Two of these per slide, 4,800 a year, form the moving half of a recirculating ball guide.

Each is bonded into an aluminium groove 9 mm high and 120 mm long, whose floor lies 7.5 mm from the line of the ball centres. The groove's mouth is 1 mm from that line. The balls are 6 mm across and touch this track at two points, 45° above and below level. The opposite track is alike. They enter and leave at both ends, up to 0.4 m/s.

A contact carries 24 N from preload, about 77 N in the worst running case, and about 180 N when the carriage runs into its stop. The track must not dent; the limit is 4.6 GPa. A 1 mm wire also runs along behind the balls in the opposite track.

The shop's grinding wheels cut straight flanks only. The track is greased.

Ball contact calls for hardened 100Cr6. The blank is sawn and milled, then hardened and ground.

Straight wheels mean a 90° vee. On its flat flanks a 6 mm ball at 77 N gives about 2.8 GPa, and at 180 N about 3.7 GPa, below the 4.6 GPa limit. The vee is ground for a ball 0.004 mm under size, which allows for the light preload.

The section is 6.5 mm thick and 8.96 mm high, so 0.04 mm is left for adhesive. Chamfers on the back edges lead it into the groove. A relief slot 3.5 mm wide at the vee's root lets the wheel run out and holds grease. It leaves 2 mm of steel behind.

Balls mustn't meet a step at the ends. Each flank opens by 0.3 mm at the very end, mostly within 3 mm, and the rest fades out by 9 mm, so a ball takes up its load gradually.

The part in FreeCAD (millimetres):

```python
"""Carriage rail."""

import math

import FreeCAD as App
import Part
from FreeCAD import Vector

GLUE = 0.04
BALL_D = 6
BLOCK_L = 120
TRACK_D = BALL_D - 0.004  # light preload, 24 N a contact
MOUTH, MOUTH_L = 0.3, 3  # every track opens by so much at its ends
CROWN, CROWN_L = 0.02, 9  # and the carriage's are eased, so that a ball takes up its load gradually
RELIEF_W, RELIEF_DEPTH, RELIEF_R = 3.5, 5.5, 1.5  # the wheel's run-out at the vee's root; it carries grease, and in the opposite track the retaining wire runs in it
RAIL_H, RAIL_T, RAIL_GAP, RAIL_EDGE = 9, 6.5, 1, 0.3


def across(x, points):
    """The closed outline across the travel at x, through the given (y, z) points."""
    corners = [Vector(x, y, z) for y, z in points]
    return Part.makePolygon(corners + corners[:1])


length = BLOCK_L
crown = CROWN

end = [(0, MOUTH), (MOUTH_L, crown * (1 - MOUTH_L / CROWN_L)), *([(CROWN_L, 0)] if crown else [])]

back, front = RAIL_GAP, RAIL_GAP + RAIL_T
half = (RAIL_H - GLUE) / 2
section = across(0, [
    (back, -half),
    (front - RAIL_EDGE, -half),  # leads into the groove
    (front, -half + RAIL_EDGE),
    (front, half - RAIL_EDGE),
    (front - RAIL_EDGE, half),
    (back, half),
])
piece = Part.Face(section).extrude(Vector(length, 0, 0))

relief = Part.makeBox(length, RELIEF_DEPTH, RELIEF_W, Vector(0, 0, -RELIEF_W / 2))
root_edges = [
    e for e in relief.Edges
    if abs(e.CenterOfMass.x - length / 2) < 1e-4 and abs(e.CenterOfMass.y - RELIEF_DEPTH) < 1e-4
    and abs(e.Length - length) < 1e-4
]
piece = piece.cut(relief.makeFillet(RELIEF_R, root_edges))

sections = []
for x, ease in end + [(length - x, ease) for x, ease in reversed(end)]:  # the track
    r = (TRACK_D + 2 * ease) / math.sqrt(2)
    sections.append(across(x, [(r, 0), (0, r), (-r, 0), (0, -r)]))
piece = piece.cut(Part.makeLoft(sections, True, True))

result = piece
Part.show(result)
```
